A self-driving warehouse cart keeps its battery between two upright plates, above the drives. This part carries the battery and takes the drives' upper bump stops. Datum: midway between the plates, at the lowest level allowed; x across, y along, z up, in mm.

- Battery: 198 (x) x 166 (y) x 170, 7 kg, standing on two rubber strips 40 wide, centred at x = ±76. Leave 10 or more all round it for foam.
- Plates: inner faces at y = ±100, each with 5.5 holes at x = -85, 0 and 85, z = 22.
- Hold-down strap: lowered from above, with M5 screws at x = ±138, y = ±14.
- Bump stops: rubber blocks 12 (x) x 30 (y), tops at z = 17, centred at x = ±155, y = 0. Each can push up with 540 N, half the laden cart's weight.
- Wheels turn beyond x = ±165.
- Dry, indoors. 200 a year.

The battery's 7 kg is a small load; the bump stops decide the sheet. Each pushes up 540 N, 38 mm outside the tray's side. If that spreads over 106 mm of the fold, 3 mm steel sees 540 x 38 / 159 = 129 MPa, a little over half of S235's yield. So I fold the whole part from 3 mm steel, laser cut, with no tool to pay for.

The floor is 234 x 200 mm. Its sides rise 17 mm and turn outward into wings that end at x = ±162, clear of the wheels. The wings hold the blocks below and the strap's screws above. End flanges 32 mm high lie against the two plates and stiffen the floor.

Inside, 14 mm or more stays free round the battery for foam. A 106 x 140 mm window between the rubber strips takes out about 0.35 kg. All ten M5 screws go into pressed-in nuts, so a battery change does not wear a thread in thin sheet.

The part in build123d (millimetres):

```python
"""Battery cradle. Here z counts from the ground under the cart: the brief's z = 0 lies at z = 122."""

from math import radians, tan
from build123d import *

FRAME_HALF = 100
WALL = 3
WALL_LOW = 122
CRADLE, CRADLE_HALF, CRADLE_WING, CRADLE_LONG, STRAP_SCREW_X = 3, 117, 162, 176, 138
STRAP = 2
PIVOT_Y = 100
BUMP = 6
ARM_HIGH = 117
BUFFER = (12, 30, 10)  # rubber blocks under and over the arm's head
WING_LOW = ARM_HIGH + round((PIVOT_Y + BUFFER[1] / 2) * tan(radians(BUMP))) + BUFFER[2]  # the battery cradle's wings carry the upper ones
CLINCH_HOLE = {3: 4.2, 4: 5.4, 5: 6.4, 6: 8.7}  # no sheet is tapped: each screw runs right through a hardened clinch nut, which bears more than the screw
X, Y, Z = Vector(1, 0, 0), Vector(0, 1, 0), Vector(0, 0, 1)
SIDES = (1, -1)
HALF_TURNS = [Rot(0, 0, 0), Rot(0, 0, 180)]


def facing(point, way):
    """A place whose z points along way."""
    return Plane(origin=point, z_dir=way).location


def twice(places):
    """The places, and the same half a turn round the cart."""
    return [turn * place for turn in HALF_TURNS for place in places]


def holes(diameter, places, depth=12):
    """Holes from each place, depth along its -z."""
    with Locations(*[place * Pos(0, 0, -depth / 2) for place in places]):
        Hole(diameter / 2, depth / 2)


def normal_of(ring):
    return sum((a.cross(b) for a, b in zip(ring, ring[1:] + ring[:1])), Vector()).normalized()


def set_back(ring, by):
    """The polygon with each edge moved inward by its own distance."""
    up, count = normal_of(ring), len(ring)
    ways = [(ring[(k + 1) % count] - ring[k]).normalized() for k in range(count)]
    return [ring[k] + (ways[k] * by[k - 1] - ways[k - 1] * by[k]) / ways[k - 1].cross(ways[k]).dot(up) for k in range(count)]


def flange(a, b, way, depth, gap=0, corner=3):
    """A flange on the edge a b, gap short of each end, with round outer corners."""
    a, b = Vector(a), Vector(b)
    short = (b - a).normalized() * gap
    return [a + short, b - short, (*(b - short + way * depth), corner), (*(a + short + way * depth), corner)]


def folded(thickness, toward, *facets, radius=None):
    """Sheet metal through flat facets. The metal lies toward that side of the first facet; each later one hangs by its
    first edge on an earlier one, with a bend of the inside radius. A fourth number on a corner rounds it."""
    rings = [[Vector(*tuple(p)[:3]) for p in facet] for facet in facets]
    first = normal_of(rings[0])
    bare = [-first if first.dot(toward) > 0 else first]
    backs, bends = [[0] * len(ring) for ring in rings], []
    for child, ring in enumerate(rings[1:], 1):
        middle, hinge = (ring[0] + ring[1]) / 2, (ring[1] - ring[0]).normalized()
        parent, k, a, b = next((i, k, a, b) for i, r in enumerate(rings[:child]) for k, (a, b) in enumerate(zip(r, r[1:] + r[:1]))
                               if (middle - a).length + (middle - b).length < (b - a).length + 1e-6)
        out, on = (b - a).normalized().cross(normal_of(rings[parent])), normal_of(ring).cross(hinge)
        angle, about, outside = out.get_angle(on), out.cross(on).normalized(), on.dot(bare[parent]) < 0
        reach = (radius or thickness) + thickness * outside
        backs[parent][k] = backs[child][0] = reach * tan(radians(angle / 2))
        bare.append(bare[parent].rotate(Axis((0, 0, 0), about), angle))
        bends.append((parent, k, child, angle, about, bare[parent] * (-reach if outside else reach)))
    rings = [set_back(ring, by) for ring, by in zip(rings, backs)]
    solids = []
    for facet, ring, side in zip(facets, rings, bare):
        face = Face(Wire.make_polygon(ring))
        for given, corner in zip(facet, ring):
            if len(tuple(given)) > 3 and given[3]:
                face = face.fillet_2d(given[3], [face.vertices().sort_by_distance(corner)[0]])
        solids.append(Solid.extrude(face, side * -thickness))
    for parent, k, child, angle, about, to_centre in bends:
        a, b = rings[parent][k], rings[parent][(k + 1) % len(rings[parent])]
        way, metal = (b - a).normalized(), bare[parent] * -thickness
        start, end = sorted((p - a).dot(way) for p in rings[child][:2])
        p, q = a + way * max(start, 0), a + way * min(end, (b - a).length)
        solids.append(Solid.revolve(Face(Wire.make_polygon([p, q, q + metal, p + metal])), angle, Axis(p + to_centre, about)))
    return solids[0].fuse(*solids[1:], tol=1e-4).clean() if bends else solids[0]


def windows(plane, size, corner, *centres, depth=12):
    """Round-cornered openings, cut both ways from a plane."""
    with BuildSketch(plane) as opening:
        with Locations(*centres):
            RectangleRounded(*size, corner)
    extrude(opening.sketch, amount=depth, both=True, mode=Mode.SUBTRACT)


CRADLE_SCREWS = [facing((x, -FRAME_HALF - WALL, WALL_LOW + 22), -Y) for x in (-85, 0, 85)]
STRAP_SCREWS = [Pos(STRAP_SCREW_X, s * 14, WING_LOW + CRADLE + STRAP) for s in SIDES]

x, y, top = CRADLE_HALF, FRAME_HALF, WING_LOW
sides = [flange((s * x, -y, WALL_LOW), (s * x, y, WALL_LOW), Z, top - WALL_LOW, y - CRADLE_LONG / 2, 0) for s in SIDES]
with BuildPart() as cradle:
    add(folded(CRADLE, Z, [(-x, -y, WALL_LOW), (x, -y, WALL_LOW), (x, y, WALL_LOW), (-x, y, WALL_LOW)],
               *[flange((-x, s * y, WALL_LOW), (x, s * y, WALL_LOW), Z, 32, 20) for s in SIDES], *sides,
               *[flange((s * x, -CRADLE_LONG / 2, top), (s * x, CRADLE_LONG / 2, top), X * s, CRADLE_WING - x, corner=8) for s in SIDES]))
    windows(Plane.XY.offset(WALL_LOW), (106, 140), 15, (0, 0))
    holes(CLINCH_HOLE[5], twice(CRADLE_SCREWS + STRAP_SCREWS))

result = cradle.part
```
